At each end of a table's fixed centre panel, a piece is needed to cover the raw end of the inner board and form the edge that people lean their forearms on. The board's end is 254 mm wide and 25 mm thick, with a groove 8 mm wide and 8.5 mm deep along its mid-plane; two side strips flank the piece and run 40 mm past the board, where the finished end must be flush with them, and a 0.5 mm skin will cover both faces. The table lives indoors with spills and wet cloths, and 4,000 pieces are needed a year.

The edge is seen and touched, so it is solid oak, planed to a strip 254 mm long and glued to the board. Only the tongue is cut beforehand. The strip stays square and oversize until the whole panel is routed, which brings it flush with its neighbours without hand fitting.

The tongue is 7.8 mm thick and 8 mm long, so it keeps 0.2 mm of glue room in the groove's width and 0.5 mm at its bottom. It stops 18 mm short of each end of the strip, and its corners there keep the cutter's 7 mm radius.

Both outer edges are rounded at 12 mm radius, with a 4 mm flat left between them, which is comfortable under a forearm. At 40 mm wide, the strip keeps the rounding well clear of the board.

The part in FreeCAD (millimetres):

```python
"""Centre end lipping."""

import FreeCAD as App
import Part
from FreeCAD import Vector

CENTRE_W = 310
CORE_T = 25
LIP_W = 28
END_LIP_W = 40  # under the veneer
CROWN_R, CROWN_FLAT = 12, 4  # edge profile
TONGUE, TONGUE_SET_BACK = 8, 18
FIT = 0.2  # glue room
INSIDE_R = 7  # routed inside corners
CENTRE_CORE_W = CENTRE_W - 2 * LIP_W

length = CENTRE_CORE_W
tongue_l = length - 2 * TONGUE_SET_BACK
tongue_t = TONGUE - FIT

crown_t = CROWN_FLAT + 2 * CROWN_R
strip = Part.makeBox(END_LIP_W, length, crown_t, Vector(0, -length / 2, -crown_t / 2))
crown_edges = [
    e for e in strip.Edges
    if abs(e.CenterOfMass.x - END_LIP_W) < 0.01 and abs(e.CenterOfMass.y) < 0.01
]
strip = strip.makeFillet(CROWN_R, crown_edges)
strip = strip.common(
    Part.makeBox(2 * END_LIP_W, 2 * length, CORE_T, Vector(-END_LIP_W / 2, -length, -CORE_T / 2))
)

tongue = Part.makeBox(TONGUE, tongue_l, tongue_t, Vector(-TONGUE, -tongue_l / 2, -tongue_t / 2))
root = Part.makeBox(1, length - 2, tongue_t, Vector(0, 1 - length / 2, -tongue_t / 2))
tongue = tongue.fuse(root).removeSplitter()
inside_edges = [
    e for e in tongue.Edges
    if abs(e.CenterOfMass.x) < 0.01
    and abs(abs(e.CenterOfMass.y) - tongue_l / 2) < 0.01
    and abs(e.CenterOfMass.z) < 0.01
]
tongue = tongue.makeFillet(INSIDE_R, inside_edges)

result = strip.fuse(tongue).removeSplitter()
Part.show(result)
```
